This part holds a welding robot's pedestal to a concrete floor, and 1,500 are needed a year. A 220 mm square steel tube with an 8 mm wall is welded upright on its middle, M16 chemical anchors hold it down, and the foot may cover at most 700 mm square. It carries 260 kg and, when the robot stops in an emergency, an overturning moment of 4 kN m from any side, indoors among dust and spatter.

The moment decides the spread of the anchors and the thickness. A flat plate laser cut from S235 welds straight to the tube and needs no tooling.

I make it 600 mm square and put eight 18 mm holes at the corners and mid-sides of a 500 mm square. With the weight ignored, a row of three anchors takes 4,000 / 0.5 = 8 kN. Tipped toward a corner, the worst anchor sees about 3.8 kN, which is light for M16.

The row pulls 140 mm outside the tube's face, so the plate bends with 1,120 N m. At 20 mm thick and 600 mm wide that is 28 MPa. If only the tube's 220 mm width carried it, it would be 76 MPa, still far below yield.

The corners have a 30 mm radius, and a 60 mm drain hole opens the tube at the centre.

CAD program (OpenSCAD, mm):

```openscad
// Floor plate.

$fn = 96;

CLEAR = 18;  // clearance hole for M16

FLOOR_W = 600;
FLOOR_T = 20;
FLOOR_R = 30;
DRAIN_D = 60;
ANCHOR_PITCH = 250;
// a 3 x 3 grid, with the drain in place of the middle anchor
ANCHORS = [for (x = [-1:1], y = [-1:1]) if (x != 0 || y != 0) ANCHOR_PITCH * [x, y]];

module panel(w, h, r) {
    offset(r = r)
        square([w - 2 * r, h - 2 * r], center = true);
}

linear_extrude(height = FLOOR_T)
    difference() {
        panel(FLOOR_W, FLOOR_W, FLOOR_R);
        circle(d = DRAIN_D);
        for (p = ANCHORS)
            translate(p)
                circle(d = CLEAR);
    }
```
